In a toy clockwork, this gear speeds up the last shaft to four times the crankshaft's speed. It is fixed on the crankshaft's knurled seat, 1.8 mm in diameter and 0.7 mm long, against the end of a pinion; the motor's side plate is 0.9 mm from that same end. It drives a steel pinion 6.0 mm away, with 8 teeth of module 0.3, 20-degree pressure angle, profile shifted out by 0.4 module. Torque is at most 4.3 N mm, and the crankshaft turns two to three times a second in oiled, dry-room conditions. We need 50,000 a year.

Four times 8 teeth makes 32, which fits the 6.0 mm centre distance exactly at module 0.3. Since the pinion is shifted out by 0.4 module, the wheel is shifted in by as much; its outside diameter becomes 9.96 mm. The teeth are thinned by 0.04 mm for backlash.

The tooth load is 4.3 / 4.8 = 0.9 N. On a face of 0.5 mm that is at most 0.9 × 0.68 × 6 / (0.5 × 0.44²) = 38 MPa at the root, so sheet is enough. I take C260 brass, which runs well against a steel pinion and blanks cleanly. The wheel is pierced, then blanked with its teeth, so no gear cutting is needed.

At 0.5 mm it sits within the 0.7 mm seat and stays 0.4 mm clear of the plate. The 1.75 mm bore is pressed over the 1.8 mm knurl, which carries the torque without a key. The web stays solid.

The model, in build123d:

```python
"""Second wheel."""

from math import acos, cos, degrees, pi, radians, sin, tan
from build123d import *

MODULE, SHIFT, BACKLASH = 0.3, 0.4, 0.04  # pinions are shifted out and wheels in
SECOND_TEETH = 32
WHEEL_T = 0.5
SEAT_BORE = 1.75


def polar(r, angle, about=(0, 0)):
    return (about[0] + r * cos(radians(angle)), about[1] + r * sin(radians(angle)))


def gear(teeth, shift, tip_d=None):
    """Involute wheel, 20 degrees, with a tooth on +x."""
    pitch, pressure = MODULE * teeth / 2, radians(20)
    base, root = pitch * cos(pressure), pitch - MODULE * (1.25 - shift)
    tip = tip_d / 2 if tip_d else pitch + MODULE * (1 + shift)
    thick = MODULE * (pi / 2 + 2 * shift * tan(pressure)) - BACKLASH

    def half(r):
        roll = acos(min(base / r, 1))
        return degrees(thick / 2 / pitch + tan(pressure) - pressure - tan(roll) + roll)

    low = max(base, root)
    with BuildSketch() as wheel:
        with BuildLine():
            for k in range(teeth):
                at, step = 360 * k / teeth, 360 / teeth
                for hand in (-1, 1):
                    ThreePointArc(*(polar(r, at + hand * half(r)) for r in (low, 0.6 * low + 0.4 * tip, tip)))
                    if root < base:
                        Line(polar(root, at + hand * half(low)), polar(low, at + hand * half(low)))
                Line(polar(tip, at - half(tip)), polar(tip, at + half(tip)))
                Line(polar(root, at + half(low)), polar(root, at + step - half(low)))
        make_face()
    return wheel.sketch


with BuildPart() as wheel:
    with BuildSketch():
        add(gear(SECOND_TEETH, -SHIFT))
        Circle(SEAT_BORE / 2, mode=Mode.SUBTRACT)
    extrude(amount=WHEEL_T)

result = wheel.part
```
